- Job: carries a conveyor motor's turn to two pulleys, one fixed and one that slides along the shaft as the board's width is set.
- Datum: the shaft's front end, which sits 11.5 mm deep in a coupling with an 8 mm bore; the coupling ends there.
- Pulleys: hexagon bores, 10.15 mm across flats. The fixed one starts 14 mm from the datum. The sliding one works up to 461 mm.
- A stop collar sits from 500 to 512 mm.
- Rear end: a ball bearing of 8 mm bore, 7 mm wide, from 513 to 520 mm. End float of about 0.3 mm is wanted.
- Torque: 0.27 N m steady, 0.45 N m peak, at about 90 rpm.
- Dry, indoors; the pulley slides at every change of width.
- Yearly number: 400.

A pulley has to slide while it drives. A round shaft would need a long keyway; bright hexagon bar, 10 mm across flats, drives on its own faces as bought. Stainless 303 needs no coating that the pulley would wear off, and it turns easily.

Only the ends are machined. Each has a journal of 7.98 mm, a push fit in coupling and bearing. The front one is 13 mm long, so the hexagon starts 1.5 mm behind the coupling and 1 mm before the fixed pulley. The rear shoulder is at 512.7 mm, which leaves the 0.3 mm of float before the bearing. The whole shaft is 520 mm long.

At 0.45 N m the journal sees 16 x 450 / (π x 7.98³) = 4.5 MPa. The hexagon twists about 0.1 degrees between the pulleys at their widest, so both sides of the board keep step. Small chamfers help the ends in.

The model, in build123d:

```python
"""Hexagon shaft."""

from build123d import *

STANDS = (Align.CENTER, Align.CENTER, Align.MIN)
LEAD_IN = 0.5
BEARINGS = {"608": (8, 22, 7), "625": (5, 16, 5), "6000": (10, 26, 8), "6200": (10, 30, 9), "F6802": (15, 24, 5), "106": (6, 10, 3), "686": (6, 13, 5)}
HOUSING_Y = 690
HEX_AF = 10
HEX_Y = 177
JOURNAL_D = 8
HEX_NOSE = 13
HEX_JOURNAL, END_FLOAT = JOURNAL_D - 0.02, 0.3  # the journals are a push fit in the coupling and the 608 bearing
HEX_L, HEX_SHOULDER = HOUSING_Y + BEARINGS["608"][2] - HEX_Y, HOUSING_Y - END_FLOAT - HEX_Y


def hexagon(across_flats, z=0):
    with BuildSketch(Plane.XY.offset(z)) as section:
        RegularPolygon(across_flats / 2, 6, major_radius=False)
    return section.sketch


with BuildPart() as shaft:
    Cylinder(HEX_JOURNAL / 2, HEX_L, align=STANDS)
    chamfer(shaft.edges().filter_by(GeomType.CIRCLE), LEAD_IN)
    extrude(hexagon(HEX_AF, HEX_NOSE), HEX_SHOULDER - HEX_NOSE)

result = shaft.part
```
